- Seven level members per aircraft hold the corner uprights of a pilot's cage square; design one that serves everywhere.
- It spans two uprights of 25 mm outside diameter, aluminium 6061, at 800 mm between centres.
- At an upright, a second such member may arrive at the same height and at a right angle, on the inner side of the cage. The two must not collide.
- Load: up to 600 N along its length when the aircraft lands with a sideways drift.
- The joints are permanent.
- Indoor use.
- 21 a year.

A 25 × 1.5 tube of 6061 has about 111 mm² of metal, so 600 N gives only 5 MPa. Over 800 mm it buckles at about 8 kN. Strength does not set this size. The diameter equals that of the uprights, so a 25 mm hole saw makes a full-width notch at each end.

The corner needs more thought. Two plain notched tubes would run into each other on the inside of the cage. Each end is therefore sawn at 25°, 7 mm short of the upright's centre on the tube's axis, and then notched. The outer flank still wraps the upright, to about 1 mm from its centre line. The inner flank stops 12.8 mm away, just clear of the other rail. Where no second rail arrives, the inner third of the end does not reach the upright: the gap grows to 5.4 mm and stays open. The weld round the other two thirds then takes the 600 N off centre, at about 20 MPa, which welded 6061 bears easily.

Both ends mirror each other, so one length fits all seven places. A 3 mm hole in the underside, 70 mm from one upright's centre, lets air out where both ends are welded shut.

CAD program (FreeCAD, mm):

```python
"""Cage rail."""

import math
import FreeCAD as App
import Part
from FreeCAD import Vector

HALF = 400  # half the distance between the two uprights' centres
CAGE_TUBE = (25, 2.5)
RAIL_TUBE = (25, 1.5)
VENT, VENT_FROM_END = 3, 70  # lets the air out of a tube that is welded shut
RAIL_MITRE, RAIL_SETBACK = 25, 7  # two rails share each upright

X = Vector(1, 0, 0)
Z = Vector(0, 0, 1)

d, wall = RAIL_TUBE
start, end = RAIL_SETBACK, 2 * HALF - RAIL_SETBACK
length = end - start + 2 * d
base = Vector(start - d, 0, 0)
tube = Part.makeCylinder(d / 2, length, base, X).cut(Part.makeCylinder(d / 2 - wall, length, base, X))

# The mitres, as the outline that is left of the tube seen from above
slant = d * math.tan(math.radians(RAIL_MITRE))
outline = Part.makePolygon([
    Vector(start - slant, -d, -d),
    Vector(end + slant, -d, -d),
    Vector(end - slant, d, -d),
    Vector(start + slant, d, -d),
    Vector(start - slant, -d, -d),
])
tube = tube.common(Part.Face(outline).extrude(Vector(0, 0, 2 * d)))

# The fishmouths for the uprights
reach = (d + CAGE_TUBE[0]) / 2 + 2
tube = tube.cut(Part.makeCylinder(CAGE_TUBE[0] / 2, 2 * reach, Vector(0, 0, reach), -Z))
tube = tube.cut(Part.makeCylinder(CAGE_TUBE[0] / 2, 2 * reach, Vector(2 * HALF, 0, -reach), Z))

# The vent, through the lower wall only
tube = tube.cut(Part.makeCylinder(VENT / 2, wall + VENT + 1, Vector(VENT_FROM_END, 0, -d / 2 - 1), Z))

result = tube.removeSplitter()
Part.show(result)
```
